This is the visible left arm of a hostess robot, from the shoulder cap to the wrist, with its elbow bent and its forearm nearly level. The datum is the upper arm's axis where it leaves the cap.

- Top: end face 22 above the datum; it takes a bonded metal cup, 70.8 mm outside and 25 deep, with a 75 mm lip.
- Two 4 mm dowels, 10 below the end face, fix the heading. They lie along the shoulder's axis. Seen from above, the forearm points 124° clockwise from that axis's outward direction.
- Cap: slot 78 mm wide.
- Wrist: centre 263 out and 238 below the datum; it takes a 23.7 mm spigot and, 18 above it, a 5.7 mm peg, both 12 long.
- Load: a guest leans 100 N downward on the wrist.
- The arm swings, so it must be light.
- Smooth and painted; 100 a year.

A light, closed, bent limb with no bonded seam points to rotational moulding. The mould is cheap enough for 100 a year, and PA6 stands knocks.

The upper arm is 76 mm round, which leaves 1 mm each side in the cap's slot. It turns through a smooth elbow and tapers to 66 × 54 at the wrist. The wall is 3 mm.

The top is bored to 71 mm for the cup, which trues the bond but thins the wall to 2.5 mm. There 100 N × 263 mm = 26 N m makes about 2.6 MPa. The elbow is the weakest place: a thin tube flattens as it bends, and at a bend radius of about 62 mm this raises the 2 MPa of plain bending nearly sevenfold at worst, to about 13 MPa. Moist nylon yields near 40 MPa, so both places hold. Two 4.1 mm holes take the dowels, so the forearm's heading does not depend on the adhesive.

At the wrist, a 24 mm hole centres the hand and a 6 mm one sets its turn. Both leave 0.15 mm all round for adhesive.

The wrist's outer rim is rounded by 3 mm, as a square one would be neither smooth under a guest's hand nor good to mould. The wall there stays 3 mm, and the flat inside the rounding, about 60 × 48, holds both holes.

CAD program (CadQuery, mm):

```python
"""Left arm."""

import math
import cadquery as cq

ARM_WALL = 3
ARM_D = 76
ARM_PLUG = 22
LEFT_ARM_ROWS = [(0, 0, ARM_PLUG, 38, 38), (0, 0, -60, 38, 38), (0, 0, -135, 38, 38), (6, 0, -176, 38, 38), (22, 0, -199, 38, 38), (52, 0, -214, 37, 37), (113, 0, -224, 35, 34), (200, 0, -236, 36, 31), (263, 0, -238, 33, 27)]
LEFT_ARM_TURN = -124
WRIST_D = 24
WRIST_PEG, WRIST_PEG_AT = 6, 18  # a second peg sets the hand's turn
PLUG_D = 71
PLUG_L = 25
PLUG_PIN_D = 4
PLUG_PIN_AT = -10


def ring(points):
    return cq.Wire.assembleEdges([cq.Edge.makeSpline(points, periodic=True, parameters=list(range(len(points) + 1)))])


def blend(rows, count):
    """Rows at even steps, on curves that pass through the given ones and never overshoot them."""
    steps = [math.dist(a[:4], b[:4]) for a, b in zip(rows, rows[1:])]
    rates = [[(v - u) / h for u, v in zip(a, b)] for a, b, h in zip(rows, rows[1:], steps)]
    slopes = [rates[0], *([2 * p * q / (p + q) if p * q > 0 else 0 for p, q in zip(a, b)] for a, b in zip(rates, rates[1:])), rates[-1]]
    out = []
    for i in range(count):
        s, k = i * sum(steps) / (count - 1), 0
        while k < len(steps) - 1 and s > steps[k]:
            s, k = s - steps[k], k + 1
        t, h = s / steps[k], steps[k]
        out.append([(1 + 2 * t) * (1 - t) ** 2 * a + t * (1 - t) ** 2 * h * p + t * t * (3 - 2 * t) * b + t * t * (t - 1) * h * q for a, b, p, q in zip(rows[k], rows[k + 1], slopes[k], slopes[k + 1])])
    return out


def limb_planes(rows, count, upright):
    """Sections along a bent line: each plane with its two half sizes; the first size starts along upright and follows the line without twist."""
    fine, side, out = blend(rows, 8 * count + 1), cq.Vector(*upright), []
    for k in range(0, len(fine), 8):
        way = (cq.Vector(*fine[min(k + 1, len(fine) - 1)][:3]) - cq.Vector(*fine[max(k - 1, 0)][:3])).normalized()
        side = (side - way * side.dot(way)).normalized()
        out.append((cq.Plane(cq.Vector(*fine[k][:3]), side, way), *fine[k][3:]))
    return out


def limb_ring(plane, a, b):
    return ring([plane.toWorldCoords((a * math.cos(t), b * math.sin(t), 0)) for t in (j * math.pi / 8 for j in range(16))])


def offset(plane, distance):
    """The plane moved along its normal."""
    return cq.Plane(plane.origin + plane.zDir * distance, plane.xDir, plane.zDir)


def arm_body(rows, inset=0.0):
    """An arm's solid form, its sides and ends moved inward by inset."""
    sections = limb_planes(rows, 26, (1, 0, 0))
    planes = [offset(sections[0][0], inset), *(plane for plane, _, _ in sections[1:-1]), offset(sections[-1][0], -inset)]
    path = cq.Edge.makeSpline([plane.origin for plane in planes], [planes[0].zDir, planes[-1].zDir])
    return cq.Solid.sweep_multi([limb_ring(plane, a - inset, b - inset) for plane, (_, a, b) in zip(planes[::2], sections[::2])], path)


def wrist(rows):
    """The end of an arm: x upward, the normal along the forearm."""
    return limb_planes(rows, 26, (1, 0, 0))[-1][0]


def plug_pins(turn):
    """The holes for the two dowels in an arm that is turned so far; they lie along the shoulder's axis."""
    angle = math.radians(-turn)
    plane = cq.Plane((0, 0, ARM_PLUG + PLUG_PIN_AT), (0, 0, 1), (math.cos(angle), math.sin(angle), 0))
    return cq.Workplane(plane).circle(PLUG_PIN_D / 2 + 0.05).extrude(ARM_D, both=True)


def wrist_holes(rows):
    holes = cq.Workplane(wrist(rows)).circle(WRIST_D / 2).extrude(10, both=True)
    peg = cq.Workplane(wrist(rows)).moveTo(WRIST_PEG_AT, 0).circle(WRIST_PEG / 2).extrude(10, both=True)
    return holes.union(peg)


rows = LEFT_ARM_ROWS
turn = LEFT_ARM_TURN

plug = cq.Workplane("XY", origin=(0, 0, ARM_PLUG)).circle(PLUG_D / 2).extrude(PLUG_L + 1, both=True)

result = (
    cq.Workplane(obj=arm_body(rows))
    .edges(">X")
    .fillet(ARM_WALL)  # the wrist's rim; with this radius the wall keeps its thickness round the corner
    .cut(cq.Workplane(obj=arm_body(rows, ARM_WALL)))
    .cut(wrist_holes(rows))
    .cut(plug)
    .cut(plug_pins(turn))
)
```
